If a robot's elbow overruns its range, the edge of the upper arm strikes one of two stop pins, and this is the pin; 600 are needed a year. It stands in a cast A356 boss 56 mm across, in a bored socket 30 mm wide and 58 mm deep, and carries a polyurethane sleeve of 19.5 mm bore, 30 mm outside and 24 mm long, which starts 2 mm above the boss's face. The arm meets the pin up to 26 mm above that face with 19 kN at the drive's peak, which must leave no lasting bend; in a full-speed crash the pin must give way before the casting does, and be replaceable from outside.

The pin has to be elastic at 19 kN and weaker than its socket, so it has two diameters. The 20 mm neck sees 19 kN × 24.5 mm / 785 mm³ = 593 MPa just above its root, which hardened and tempered 42CrMo4 bears. It folds at about 40 kN.

The shank is 30 mm across and 58 mm deep. At 40 kN it presses the aluminium with about 150 MPa at the mouth. A straight 20 mm pin would press with about 230 MPa and crush the aluminium first.

It is turned from bar. The shank is 0.04 mm over size for a press fit, and a 1.5 mm cone eases the step to the neck. The sleeve stretches by 0.5 mm on to the neck and stays there without glue. The M10 thread in the tip, 12 mm deep, is for a puller. The fit grips with about 40 MPa, so with a friction of 0.12 the shank lets go at 40 MPa × π × 30 mm × 55 mm × 0.12 = 25 kN. An M6 screw of class 12.9 bears only 19.5 kN; an M10 screw of that class bears 56 kN, which leaves room for a bent pin and a drier fit. The hole ends 7 mm above the neck's root. There the arm bends the pin 29% less than at the root, and the hole takes only 8% of its strength, so the pin still folds at the root first.

The part in FreeCAD (millimetres):

```python
"""Elbow buffer."""

import math
import FreeCAD as App
import Part
from FreeCAD import Vector

PITCH = {3: 0.5, 4: 0.7, 5: 0.8, 6: 1.0, 8: 1.25, 10: 1.5, 12: 1.75}
TAP_DRILL = {3: 2.5, 4: 3.3, 5: 4.2, 6: 5.0, 8: 6.8, 10: 8.5, 12: 10.2}
POINT = math.tan(math.radians(20))  # height of a 140 degree drill point, for each mm of radius
BUFFER = (26, 26)  # the second is the pin's height above the boss's face; the first is not used here
STOP_TIGHT = 0.04
J3_NECK = 20
J3_SHANK = (30, 58)


def turned(profile):
    """The solid of a profile (radius, height) about the Z axis."""
    points = [Vector(r, 0, z) for r, z in profile]
    face = Part.Face(Part.makePolygon(points + points[:1]))
    return face.revolve(Vector(0, 0, 0), Vector(0, 0, 1), 360)


def tapped_hole(d, depth):
    """The cutter of a blind tapped hole with the drill's point, down from z = 0."""
    r, core = d / 2, TAP_DRILL[d] / 2
    drilled = depth + 2.5 * PITCH[d]
    return turned([(0, 1), (r, 1), (r, -depth), (core, -depth), (core, -drilled), (0, -drilled - core * POINT)])


def eased(points, size):
    """A profile in which each corner marked with a third value is chamfered."""
    out = []
    for before, point, after in zip(points[-1:] + points, points, points[1:] + points[:1]):
        if len(point) > 2:
            here = Vector(point[0], point[1], 0)
            for p in (before, after):
                corner = here + (Vector(p[0], p[1], 0) - here).normalize() * size
                out.append((corner.x, corner.y))
        else:
            out.append(point)
    return out


EASE = "chamfer"


def elbow_buffer_profile():
    (across, deep), neck = J3_SHANK, J3_NECK / 2
    r = (across + STOP_TIGHT) / 2
    return eased([(0, -deep), (r, -deep, EASE), (r, 0, EASE), (neck, 0, EASE), (neck, BUFFER[1], EASE), (0, BUFFER[1])], 1.5)


pin = turned(elbow_buffer_profile())
puller_hole = tapped_hole(10, 12).translated(Vector(0, 0, BUFFER[1]))  # the press fit holds with 25 kN, more than an M6 screw bears

result = pin.cut(puller_hole)
Part.show(result)
```
